A wheeled robot's cabinet needs side and front walls between a floor and a 450 x 360 mm roof, 402 mm apart and welded on. They carry a 60 kg upper body and 314 N m; the back stays open for a door and drawer. Heights are from the floor, depths behind the robot's centre; the roof's middle is 25 mm behind. Door and drawer use M4 rivet nuts 202 mm either side, at 45, 95, 235 and 380 mm height. Right side, 90 mm behind: mains inlet 27.5 x 47.5 mm at 130 (M3 screws ±20), M20 socket at 220, M16 sockets at 320 and 365. Left, 90 behind: M20 socket at 220, 80 mm fan at 300 (screws 71.5 mm square). M4 earth studs (behind/height): left 150/60, 150/150, 150/370, 70/110; right 150/70, 25/175. 50 a year.

One folded sheet makes the front, both sides and two 30 mm returns at the back. Separate panels would add corner welds and let the socket positions wander. I cut it by laser from 3 mm S235 and fold four upright bends.

It stands 440 mm wide and 350 mm deep. The roof therefore overhangs by 5 mm all round, room for a fillet weld. The returns stiffen the open back and hold the eight 6 mm holes for rivet nuts, leaving a 380 mm opening for the electrical units.

The larger openings are cut flat, before folding. Sockets get 0.3 mm of clearance; the inlet's M3 screws are tapped straight into the sheet. The fan blows through nine 4 mm slots, not one round hole, so that fingers stay out. Slots of 5 mm would let a fingertip in: ISO 13857 asks for 10 mm between a 5 mm slot and the blades, and the fan sits right behind the 3 mm sheet. At 4 mm, 2 mm is enough. Nine such slots leave the air as much room as seven of 5 mm. The studs' 4 mm holes are drilled after folding.

The piece is too large for the tumbler, so its edges are brushed by hand before welding.

The part in build123d (millimetres):

```python
"""Cabinet wall."""

from build123d import *

SHOULDER_Z = 1130  # above the ground, not the cabinet's floor
DOWN = (Align.CENTER, Align.CENTER, Align.MAX)
FLIP = Rot(180, 0, 0)
PITCH = {2: 0.4, 2.5: 0.45, 3: 0.5, 4: 0.7, 5: 0.8, 6: 1, 8: 1.25, 10: 1.5}
CLEAR = {2.5: 2.9, 3: 3.4, 4: 4.5, 5: 5.5, 6: 6.6, 8: 9, 10: 11}


def tapped(d, depth, through=False):
    """A tapped hole at each current location; a blind one is drilled two pitches deeper."""
    Cylinder(d / 2, depth, align=DOWN, mode=Mode.SUBTRACT)
    if not through:
        Cylinder((d - PITCH[d]) / 2, depth + 2 * PITCH[d], align=DOWN, mode=Mode.SUBTRACT)


def bored(d, depth):
    Cylinder(d / 2, depth, align=DOWN, mode=Mode.SUBTRACT)


def grid(xs, ys, z=0):
    return [Pos(x, y, z) for x in xs for y in ys]


def both(v):
    return (-v, v)


RIVET_NUTS = {4: (6, 9, 1, 3, 8.7, 4.5), 6: (9, 13, 1.5, 3, 11.2, 6.5), 8: (11, 16, 1.5, 4, 13.9, 8)}


def facing(point, way):
    """The place at a point whose z looks along way."""
    return Plane(point, z_dir=way).location


CASTOR_H = 100  # height from the ground to the top of the castor's head
SOCKET_THREAD = 20
M12_BODY = 16
INLET_CUT_W = 27.5  # cut-out width
INLET_CUT_H = 47.5  # cut-out height
INLET_SCREWS = [-20, 20]  # screws from the middle, along x
COLUMN_TOP, COVER = -81, 239
CABINET_X, CABINET_Y, CABINET_SHEET, CABINET_RETURN = 220, (-150, 200), 3, 30
PAD = (50, 10)  # tapped M10, for a castor or a foot
BEAM = (60, 40, 4)
BEAM_Z = CASTOR_H + PAD[1]
FLOOR, ROOF = 10, 8
FLOOR_Z = BEAM_Z + BEAM[1] + FLOOR
ROOF_Z = SHOULDER_Z + COLUMN_TOP - 2 * COVER - 1
CABINET_H = ROOF_Z - ROOF - FLOOR_Z
DOOR_X, DOOR_SCREWS, DRAWER_SCREW = CABINET_X - 18, (95, 235, 380), 45
SIDE_Y, STOP_Z, GUARD_Z, SOCKET_Z, INLET_Z, FAN_Z, FAN = 90, 320, 365, 220, 130, 300, (80, 25, 71.5)


def on_side(side, z):
    """A place on the outside of a side wall, from the cabinet's floor: y up."""
    return Plane((side * CABINET_X, SIDE_Y, z), x_dir=(0, side, 0), z_dir=(side, 0, 0)).location


WALL_STUDS = [on_side(1, z) * Pos(60, 0) * FLIP for z in (150, 60, 370)]  # earth leads of door, drawer and column
MAINS_STUDS = [on_side(side, z) * Pos(side * (y - SIDE_Y), 0) * FLIP for side, y, z in ((1, 70, 110), (-1, 150, 70), (-1, 25, 175))]  # of logic supply, inlet and drive supply

t, (front, back) = CABINET_SHEET, CABINET_Y
with BuildPart() as wall:
    with BuildSketch():
        with Locations((0, (front + back) / 2)):
            RectangleRounded(2 * CABINET_X, back - front, 2 * t)
            RectangleRounded(2 * (CABINET_X - t), back - front - 2 * t, t, mode=Mode.SUBTRACT)
        with Locations((0, back)):
            Rectangle(2 * (CABINET_X - CABINET_RETURN), 4 * t, mode=Mode.SUBTRACT)
    extrude(amount=CABINET_H)
    with Locations(*[facing((x, back, z), (0, 1, 0)) for x in both(DOOR_X) for z in (DRAWER_SCREW, *DOOR_SCREWS)]):
        bored(RIVET_NUTS[4][0], t)
    with Locations(*[p * FLIP for p in WALL_STUDS + MAINS_STUDS]):
        bored(4, t)
    with Locations(on_side(-1, STOP_Z), on_side(-1, GUARD_Z)):
        bored(M12_BODY + 0.3, t)
    with Locations(on_side(-1, SOCKET_Z), on_side(1, SOCKET_Z)):
        bored(SOCKET_THREAD + 0.3, t)
    with Locations(on_side(-1, INLET_Z)):
        Box(INLET_CUT_W, INLET_CUT_H, 2 * t, mode=Mode.SUBTRACT)
        with Locations(*grid(INLET_SCREWS, [0])):
            tapped(3, t, through=True)
    with BuildSketch(Plane(on_side(1, FAN_Z))):
        with GridLocations(1, 7, 1, 9):
            SlotOverall(56, 4)  # no wider: the fan's blades turn right behind the sheet
        with GridLocations(FAN[2], FAN[2], 2, 2):
            Circle(CLEAR[4] / 2)
    extrude(amount=-t, mode=Mode.SUBTRACT)

result = wall.part
```
